One sheet of the stator core for a 12-coil, 14-pole outrunner on a small drone.

- The stack is 5 mm high and slides over a 9.6 mm seat, bonded there.
- Magnet faces turn at radius 11.2 mm. The air gap is 0.2 mm.
- Each tooth takes 12 turns of 0.45 mm enamelled wire, over a 0.1 mm insulating coat. The wire is laid in from outside by a winding machine.
- The sheets must line up tooth on tooth, on the stacking mandrel and again in the winder.
- Speed 36,000 rpm, so with seven pole pairs the field alternates at 4,200 Hz. Torque is 0.083 N·m at most.
- 300,000 sheets a year.

At 4,200 Hz, eddy loss decides the thickness. It grows with the square of the sheet, so 0.35 mm would lose three times as much as 0.2 mm. I take 0.2 mm electrical steel, 25 sheets to the stack. At 300,000 a year it is stamped in a progressive die.

The rim is 22 mm across, which leaves the 0.2 mm gap, and the 9.65 mm bore leaves 0.05 mm on the diameter for the bond. Teeth are 1.7 mm wide. The yoke behind the slots is 1.4 mm, more than the half tooth's width of flux that it carries each way.

Each slot has about 10 mm², before coating, for 24 wires, which is 3.8 mm² of copper. The 1.5 mm mouth lets the 0.45 mm wire in, and the tooth shoes spread the flux toward the magnets. Slot corners are rounded to 0.2 mm for the punch.

A half-round notch, 0.4 mm deep, keys the sheets. It sits under a tooth, where the iron is deepest.

The model, in build123d:

```python
"""Stator lamination."""

import functools
import math
from build123d import *

STATOR_D = 22
STATOR_BORE = 9.65
LAMINATION_T = 0.2
KEY_NOTCH_D = 0.8  # lines the sheets up on the stacking mandrel and in the winder
SLOTS, TOOTH_W, YOKE_R, SHOE_R, SLOT_MOUTH, PUNCH_R = 12, 1.7, 6.3, 10, 1.5, 0.2


def polar(radius, angle):
    return radius * math.cos(math.radians(angle)), radius * math.sin(math.radians(angle))


def anticlockwise(points):
    turn = sum(a[0] * b[1] - b[0] * a[1] for a, b in zip(points, points[1:] + points[:1]))
    return points if turn > 0 else points[::-1]


def rounded(points, radius=0):
    """A polygon, its corners rounded."""
    with BuildSketch(mode=Mode.PRIVATE) as shape:
        Polygon(*anticlockwise(list(points)), align=None)
        if radius:
            fillet(shape.vertices(), radius)
    return shape.sketch


@functools.cache
def slot_corners():
    """One winding slot, between the tooth on +x and the next, out through its mouth."""
    pitch, tooth = 360 / SLOTS, TOOTH_W / 2
    middle = math.radians(pitch / 2)
    shoe = SHOE_R * math.tan(middle) - SLOT_MOUTH / 2 / math.cos(middle)
    side = [Vector(math.sqrt(YOKE_R ** 2 - tooth ** 2), tooth), Vector(SHOE_R, tooth), Vector(SHOE_R, shoe),
            Vector(SHOE_R, shoe) + Vector(polar(2, pitch / 2))]
    other = [Vector(p.X, -p.Y).rotate(Axis.Z, pitch) for p in reversed(side)]
    return [(p.X, p.Y) for p in side + other]


@functools.cache
def lamination_sketch():
    with BuildSketch(mode=Mode.PRIVATE) as sheet:
        Circle(STATOR_D / 2)
        Circle(STATOR_BORE / 2, mode=Mode.SUBTRACT)
        with Locations((STATOR_BORE / 2, 0)):
            Circle(KEY_NOTCH_D / 2, mode=Mode.SUBTRACT)
        with PolarLocations(0, SLOTS):
            add(rounded(slot_corners(), PUNCH_R), mode=Mode.SUBTRACT)
    return sheet.sketch


with BuildPart() as lamination:
    extrude(lamination_sketch(), LAMINATION_T)

result = lamination.part
```
